A prosthetic hand turns on this piece, which locks into a forearm socket. Heights are from its lower end.

- Socket: 27 mm bore, 5 mm deep, with two opposite dogs for a 4 mm keyway, 2 mm deep.
- Lock: 20 loose balls of 2.5 mm in a sliding sleeve of 29.8 mm bore. Locked, their centres lie at height 7.4 on a 31.2 mm circle, and they must not sink or drop. With the sleeve raised 2.1 mm, they must sink to 33 mm or less over their outsides.
- Wrist bush: 16 mm outside, from height 3.5 to 14.5, its flange on top. A 20 mm washer bears under it, with a circlip that needs 22 mm.
- Detent ring: lies on top, held by two 2.01 mm dowels at 12.2 mm radius, at 10° and 170°, where the keyway runs from 90° to 270°.
- Pull: 230 N. Sweat reaches it.
- 200 a year.

Nearly every surface is round about one axis, so I turn it, from 316L stainless. 303 would cut more freely, but its sulphides let sweat pit it. 316L hardens where a tool rubs, so it wants sharp carbide, a steady feed and more time on the lathe, which 200 a year can bear. Neck, lock land and bush seat are cut in one chucking, which keeps them concentric.

The land is 28.7 mm across and holds the balls out. It ends 0.4 mm above their centres, and a 0.9 mm ramp leads to a 27.8 mm neck. There the balls sink to 27.8 + 2 x 2.5 = 32.8 mm. Below them, a shoulder hollowed to the balls' radius takes the pull, 230 / 20 = 11.5 N each.

The washer bears on a ring from 16 to 20 mm, or 113 mm², at 2 MPa. A recess of 23 mm, 3.5 mm deep, takes washer and circlip and leaves the nose a 2 mm wall. The keyway is milled straight across the nose. Beside the dowel holes, below their lead-ins, 0.7 mm is left to the neck.

The part in build123d (millimetres):

```python
"""Plug body, of 316L stainless, since sweat reaches it. Its lower end lies at Z = 2, so Z is 2 more than the brief's heights."""

import math
from build123d import *

LINK_PIN = 2.01
PRESS, LEAD_IN = 0.01, 0.3  # the dowels' seats are reamed so much under size, and chamfered
LINK_SEAT = LINK_PIN - PRESS
STAND_H = 7
PLUG_NOSE, PLUG_D, PLUG_Z, PLUG_TOP, PLUG_RECESS = 27, 29.6, 2, 16.5, 23
KEYWAY_W, KEYWAY_DEPTH = 4, 2  # across the nose, for the dogs of the socket
BALL_D = 2.5
BALL_R = 15.6
BALL_Z = 9.4
LOCK_D, LOCK_TOP, PLUG_NECK, RAMP_L = 2 * BALL_R - BALL_D, BALL_Z + 0.4, 27.8, 0.9  # the land that holds the balls out, and the neck that lets them in
WRIST_BUSH_D = 16
WRIST_BUSH_L = 11
DETENT_PINS = (10, 170)
DETENT_PIN_R = 12.2
DETENT_PIN_DEPTH = 4


def polar(radius, degrees):
    return radius * math.cos(math.radians(degrees)), radius * math.sin(math.radians(degrees))


def box(x, y, z):
    """A block between pairs of coordinates; one number is a width about zero."""
    spans = [sorted(v) if isinstance(v, tuple) else (-v / 2, v / 2) for v in (x, y, z)]
    return Solid.make_box(*(b - a for a, b in spans), Plane(origin=tuple(a for a, _ in spans)))


def half_section(*points):
    """The face that is revolved about Z, from (diameter, z) points."""
    return Face(Wire.make_polygon([(d / 2, 0, z) for d, z in points]))


nose, floor = PLUG_NOSE - 0.06, PLUG_TOP - WRIST_BUSH_L
with BuildPart() as plug:
    revolve(half_section((PLUG_RECESS, PLUG_Z), (nose - 1, PLUG_Z), (nose, PLUG_Z + 0.5), (nose, STAND_H), (PLUG_D, STAND_H), (PLUG_D, BALL_Z),
                         (LOCK_D, BALL_Z), (LOCK_D, LOCK_TOP), (PLUG_NECK, LOCK_TOP + RAMP_L), (PLUG_NECK, PLUG_TOP - 0.2), (PLUG_NECK - 0.4, PLUG_TOP),
                         (WRIST_BUSH_D + 1, PLUG_TOP), (WRIST_BUSH_D, PLUG_TOP - 0.5), (WRIST_BUSH_D, floor), (PLUG_RECESS, floor)))
    with Locations((0, 0, BALL_Z)):
        Torus(BALL_R, BALL_D / 2, mode=Mode.SUBTRACT)
    add(box(KEYWAY_W, PLUG_D, (0, PLUG_Z + KEYWAY_DEPTH)), mode=Mode.SUBTRACT)
    with Locations(*((*polar(DETENT_PIN_R, angle), PLUG_TOP) for angle in DETENT_PINS)):
        CounterSinkHole(LINK_SEAT / 2, LINK_SEAT / 2 + LEAD_IN, DETENT_PIN_DEPTH, 90)

result = plug.part
```
